This lever turns with a small servo and pushes the link that moves a robot's forearm. All sizes are from the servo's axis.

**Servo side:** a moulded horn with a 7 mm hub and two opposite arms, 16.5 mm long. Each arm has a hole at 13 mm for a 2 mm pointed screw. The lever lies round the hub, in the 3.3 mm between the arms and the servo's raised boss. Beyond 9.4 mm from the axis this gap is at least 7.2 mm, with room for the screws' heads.

**Link side:** an M3 pin at 35 mm, in line with the horn's arms. The link turns on it.

**Motion:** the pin swings from 33° below the rearward horizontal to 70° above it.

**Room:** a floor 24.3 mm below the axis; a cross wall 9.5 to 12.5 mm ahead, its top 16.1 mm below.

**Load:** 0.18 N m at stall.

500 a year, from a laser-cutting shop that can't tap.

Two limits shape the lever. At its lowest the pin is 35 × sin 33° = 19.1 mm below the axis, 5.2 mm above the floor. An 8 mm wide bar with a round end clears it by 1.2 mm. The short end stops 18 mm from the axis and passes the cross wall's edge with 0.7 mm to spare.

It is 3 mm acrylic, laser-cut, which fits the 3.3 mm gap. The hub passes through a 7.2 mm hole in a 12.4 mm boss, with 2.6 mm of wall. Each horn screw passes through a 2.2 mm slot, which forgives the horn's hole position. Two screws, one on each arm, carry the torque.

The pin's M3 screw forms its thread in a 2.6 mm hole, so it stays fixed here while the link turns. At stall the pin sees 0.18 / 0.035 = 5 N across the lever.

The part in CadQuery (millimetres):

```python
"""Crank."""

from math import hypot
import cadquery as cq

STOCK = 3  # cast acrylic sheet, bought 2.8 to 3.2 thick
T = STOCK  # set to the batch's measured thickness before cutting
PILOT = 2.6  # hole in which an M3 screw forms its thread, which has no play and grips the screw
HUB_HOLE = 7.2
HORN_SLOT = (9.5, 14.5, 2.2)  # from, to, width
CRANK = 35  # from the servo's axis to the pin
LINK_W = 8
CRANK_BOSS = 6.2
BLEND_R = 5
HORN_END = 14  # centre of the round end that carries a horn's arm


def bar(x0, x1, width):
    """A round-ended bar along x, between two centres."""
    return (
        cq.Workplane("XY")
        .pushPoints([((x0 + x1) / 2, 0)])
        .slot2D(x1 - x0 + width, width)
        .extrude(T)
    )


def horn_seat(*ways):
    """Hole for a horn's hub, and a slot for the pointed screw of each arm."""
    seat = cq.Workplane("XY").circle(HUB_HOLE / 2).extrude(T)
    for way in ways:
        seat = seat.union(bar(*HORN_SLOT).rotate((0, 0, 0), (0, 0, 1), way))
    return seat


def inside_corner(edge):
    """Whether a bar runs into a boss at the origin along this edge."""
    c = edge.Center()
    return abs(hypot(c.x, c.y) - CRANK_BOSS) < 1e-3 and abs(c.y) > 1


result = (
    bar(-HORN_END, CRANK, LINK_W)
    .union(cq.Workplane("XY").circle(CRANK_BOSS).extrude(T))
    .edges("|Z")
    .filter(inside_corner)
    .fillet(BLEND_R)
    .cut(horn_seat(0, 180))
    .cut(cq.Workplane("XY").center(CRANK, 0).circle(PILOT / 2).extrude(T))
)
```
